The body of an air-cooled servo motor, between flange and rear housing. Depths run rearward from its front face; angles are seen from behind.

- End pieces: joints at 0 and 92; registers 165.98 across, 7 long, with O-rings; M10 screws on a 181 circle at 30°, 120°, 210° and 300°, reaching 22.5 at most.
- Stator: steel, 160.2 to 160.32 across, depth 20 to 70, put in from the rear; 28.7 N m at 100 °C.
- Four M12 mounting bolts on a 200 circle at 45° are tightened from behind.
- Connector box: on top, 89.5 above the axis, 50 wide. M3 screws at depth 43.6, 17.5 each side, and at 87.8, 18 each side; M4 earth screw at 56.5, 17 to the left. A lead bush at 77 needs a 13 x 16 slot.
- Brake torque of 47 N m passes through.
- Room: 180 square. 4,000 a year.

Every feature that cools or clears the bolts can run the full length, so 6063 is extruded and sawn to length. Each side has fifteen fins at 7.5 pitch. Corner notches leave 14.4 mm between an M12 bolt's axis and the metal.

The section carries 7 mm screw ports, which are drilled and tapped M10, 26 deep from each end. The two fin gaps over each side port are only 2.5 deep, to keep a wall there.

The stator is shrunk into a 160 mm bore that narrows to 158 at its front, as a stop. At least 0.2 mm of interference loses 0.15 by 100 °C. The 0.05 left presses the 5 mm wall on with over 1 MPa, which at a friction of 0.1 holds over 200 N m against 28.7. A bore only 0.05 too wide would lose all of that, so it must be turned to between 159.96 and 160.00.

Shrinking pulls the uneven wall out of round. The 166 H7 registers and end faces are therefore finish-turned after the stator is in. Their mouths open to 167.5 over 2 mm, to lead the O-rings in.

The part in FreeCAD (millimetres):

```python
"""Frame.

z runs rearward from its front face, and y upward. A name that ends in _AT is a depth behind the motor's mounting face, which lies 18 ahead of the frame's front face.
"""

import math

import FreeCAD as App
import Part
from FreeCAD import Vector

LEAD_IN = 0.5
TAP_DRILL = {2: 1.6, 2.5: 2.05, 3: 2.5, 4: 3.3, 5: 4.2, 10: 8.5, 12: 10.2}
POINT = 140  # carbide drills
X, Z = Vector(1, 0, 0), Vector(0, 0, 1)


def polar(radius, angle):
    return radius * math.cos(math.radians(angle)), radius * math.sin(math.radians(angle))


def ring_of(circle, count, start=0):
    return [polar(circle / 2, start + 360 / count * k) for k in range(count)]


def corners(x, y):
    return [(x, y), (-x, y), (-x, -y), (x, -y)]


FLANGE_T = 18
BOLT_HOLES = ring_of(181, 4, 30)  # M10, flange and rear housing to frame
REGISTER = 166
REGISTER_H = 7
O_MOUTH, O_RAMP = 167.5, 2  # the frame's lead-in: 20 degrees, and wider than the ring
FRAME_AT, FRAME_L = FLANGE_T, 92
HALF, SHOULDER, SLOPE = 89.5, 55, 66  # to the sides, to the notches, to the ends of a notch's slope
FINS, FIN_PITCH, FIN_TIP, FIN_TAPER, FIN_ROOT, FIN_DEEP, FIN_SHALLOW = 15, 7.5, 2.4, 2, 171, 15, 2.5
FLUTE_PITCH, FLUTE_W, FLUTE_DEEP = 2, 1, 0.45
GROOVE_IN, GROOVE_W, GROOVE_DEEP = 28, 4, 3
FRAME_RAW_BORE, FRAME_BORE, RAW_PORT = 157, 158, 7
BOLT_THREAD = 26
LEAD_SLOT_AT, LEAD_SLOT_L, LEAD_SLOT_W, LEAD_SLOT_R = 95, 13, 16, 3.5
STACK_AT = 38
STATOR = 160
BOX_AT = 79
FOOT_SCREWS, FRAME_THREAD = [(26.8, 18), (26.8, -18)], (3, 5.2, 6.3)
EARTH_SCREW, EARTH_THREAD = (-4.5, -17), (4, 6.8, 8)  # on bare metal
POWER = dict(base=44.5, holes=34.9, bolt=3.7, thread=38.1, high=21, pins=17.5, mouth=33.8, barrel=34.9, hole=35.5)  # shell 24, insert 24-10
POWER_SCREWS = corners(POWER["holes"] / 2, POWER["holes"] / 2)


def outline(points):
    """A closed face through (x, y) or (x, y, corner radius)."""
    places = [Vector(p[0], p[1], 0) for p in points]
    arcs, ends = [], []
    for k, point in enumerate(points):
        corner = places[k]
        if len(point) == 2:
            arcs.append(None)
            ends.append((corner, corner))
            continue
        radius = point[2]
        back = (places[k - 1] - corner).normalize()
        ahead = (places[(k + 1) % len(places)] - corner).normalize()
        half_angle = back.getAngle(ahead) / 2
        reach = radius / math.tan(half_angle)
        start, end = corner + back * reach, corner + ahead * reach
        middle = corner + (back + ahead).normalize() * (radius / math.sin(half_angle) - radius)
        arcs.append(Part.Arc(start, middle, end).toShape())
        ends.append((start, end))
    edges = []
    for k, arc in enumerate(arcs):
        if arc:
            edges.append(arc)
        edges.append(Part.LineSegment(ends[k][1], ends[(k + 1) % len(ends)][0]).toShape())
    return Part.Face(Part.Wire(edges))


def rounded_rectangle(width, height, radius):
    return outline([(x, y, radius) for x, y in corners(width / 2, height / 2)])


def disc(d, x=0, y=0):
    return Part.Face(Part.Wire(Part.makeCircle(d / 2, Vector(x, y, 0))))


def section(points):
    """The face of a turned shape, through (diameter, z)."""
    places = [Vector(d / 2, 0, z) for d, z in points]
    return Part.Face(Part.makePolygon(places + places[:1]))


def narrower(length, draft):
    """What a diameter loses over a drafted length."""
    return 2 * length * math.tan(math.radians(draft))


def drilled(d, deep):
    """A blind hole from z = 0 toward +z, with the drill's point."""
    profile = section([(0, 0), (d, 0), (d, deep), (0, deep + d / 2 / math.tan(math.radians(POINT / 2)))])
    return profile.revolve(Vector(0, 0, 0), Z, 360)


def tapped(size, thread, drill):
    return drilled(TAP_DRILL[size], drill).fuse(Part.makeCylinder(size / 2, thread)).removeSplitter()


def down(points, z):
    return [App.Placement(Vector(x, y, z), App.Rotation(X, 180)) for x, y in points]


def top_face(height, z):
    """A face on top of a piece that lies along z: x toward the rear, z upward."""
    return App.Placement(Vector(0, height, z), App.Rotation(Vector(0, 0, 1), Vector(1, 0, 0), Vector(0, 1, 0)))


def cross():
    """The outline that frame and rear housing share: a square with a notch in each corner."""
    quarter = [(HALF, SHOULDER, 1.2), (SLOPE, SHOULDER), (SHOULDER, SLOPE), (SHOULDER, HALF, 1.2)]
    points = []
    for k in range(4):
        turn = App.Rotation(Z, 90 * k)
        for p in quarter:
            place = turn.multVec(Vector(p[0], p[1], 0))
            points.append((place.x, place.y, *p[2:]))
    return outline(points)


def fin_gap(y):
    """The gap between two fins of the +x side; it stays shallow over the screw port."""
    over_port = abs(y - BOLT_HOLES[0][1]) < FIN_PITCH
    deep = FIN_SHALLOW if over_port else min(HALF - math.sqrt((FIN_ROOT / 2) ** 2 - (abs(y) - 2) ** 2), FIN_DEEP)
    mouth = (FIN_PITCH - FIN_TIP) / 2
    root = mouth - narrower(deep, FIN_TAPER) / 2
    return outline([(HALF + 1, y - mouth - 1), (HALF + 1, y + mouth + 1), (HALF, y + mouth + 0.4), (HALF - 0.4, y + mouth), (HALF - deep, y + root, 1.2),
                    (HALF - deep, y - root, 1.2), (HALF - 0.4, y - mouth), (HALF, y - mouth - 0.4)])


def flutes(start, end, count):
    """The fine grooves on the face from start to end, which has the metal on its left."""
    vee = outline([(-FLUTE_W / 2, 0), (0, -FLUTE_DEEP), (FLUTE_W / 2, 0), (0, FLUTE_DEEP)])
    start, end = Vector(*start, 0), Vector(*end, 0)
    way = (end - start).normalize()
    turn = App.Rotation(Z, math.degrees(math.atan2(way.y, way.x)))
    places = [(start + end) * 0.5 + way * (FLUTE_PITCH * (k - (count - 1) / 2)) for k in range(count)]
    return [vee.transformed(App.Placement(place, turn).toMatrix()) for place in places]


def around(faces, count):
    """The faces, repeated around the z axis."""
    return [face.rotated(Vector(0, 0, 0), Z, 360 / count * k) for k in range(count) for face in faces]


def frame_section():
    """The extruded section. The underside repeats the top"""
    gaps = [fin_gap(FIN_PITCH * (k + 1 - FINS / 2)) for k in range(FINS - 1)]
    groove = rounded_rectangle(GROOVE_W, 2 * GROOVE_DEEP, 0.8)
    grooves = [groove.translated(Vector(side * (GROOVE_IN + GROOVE_W / 2), HALF, 0)) for side in (1, -1)]
    notch = flutes((HALF, SHOULDER), (SLOPE, SHOULDER), 10) + flutes((SLOPE, SHOULDER), (SHOULDER, SLOPE), 7) + flutes((SHOULDER, SLOPE), (SHOULDER, HALF), 10)
    strip_in, strip_out = GROOVE_IN + GROOVE_W, SHOULDER - 4
    strips = flutes((strip_out, HALF), (strip_in, HALF), 9) + flutes((-strip_in, HALF), (-strip_out, HALF), 9)
    ports = [disc(RAW_PORT, x, y) for x, y in BOLT_HOLES]
    profile = cross().cut(around(gaps + grooves + strips, 2) + around(notch, 4) + [disc(FRAME_RAW_BORE)] + ports)
    return profile.Faces[0]


def frame_mouth(face, way, bore):
    """A register's seat, from the frame's end inward to the bore."""
    deep = REGISTER_H + LEAD_IN
    return [(O_MOUTH, face), (REGISTER, face + way * O_RAMP), (REGISTER, face + way * deep), (bore + 1, face + way * deep), (bore, face + way * (deep + 1))]


FRAME_REAR = [*frame_mouth(FRAME_L, -1, STATOR), (STATOR, STACK_AT - FRAME_AT), (FRAME_BORE, STACK_AT - FRAME_AT - 1)]  # the stack stops on the cone
FRAME_FRONT = frame_mouth(0, 1, FRAME_BORE)
BOX_SCREWS = FOOT_SCREWS + POWER_SCREWS[1:3]  # the receptacle's front screws go on into the frame

top = top_face(HALF, BOX_AT - FRAME_AT)
frame = frame_section().extrude(Vector(0, 0, FRAME_L))
bore = section([(0, FRAME_L), *FRAME_REAR, *FRAME_FRONT[::-1], (0, 0)]).revolve(Vector(0, 0, 0), Z, 360)
frame = frame.cut(bore)
frame = frame.cut([Part.makeCylinder(TAP_DRILL[10] / 2, FRAME_L + 2, Vector(x, y, -1)) for x, y in BOLT_HOLES])
frame = frame.cut([Part.makeCylinder(10 / 2, BOLT_THREAD, Vector(x, y, z)) for x, y in BOLT_HOLES for z in (0, FRAME_L - BOLT_THREAD)])

lead_slot = rounded_rectangle(LEAD_SLOT_L, LEAD_SLOT_W, LEAD_SLOT_R).translated(Vector(LEAD_SLOT_AT - BOX_AT, 0, 0))
frame = frame.cut(lead_slot.extrude(Vector(0, 0, -12)).transformed(top.toMatrix()))

screw_holes = [tapped(*FRAME_THREAD).transformed((top * place).toMatrix()) for place in down(BOX_SCREWS, 0)]
earth_hole = tapped(*EARTH_THREAD).transformed((top * down([EARTH_SCREW], 0)[0]).toMatrix())
frame = frame.cut(screw_holes + [earth_hole])

result = frame.removeSplitter()
Part.show(result)
```
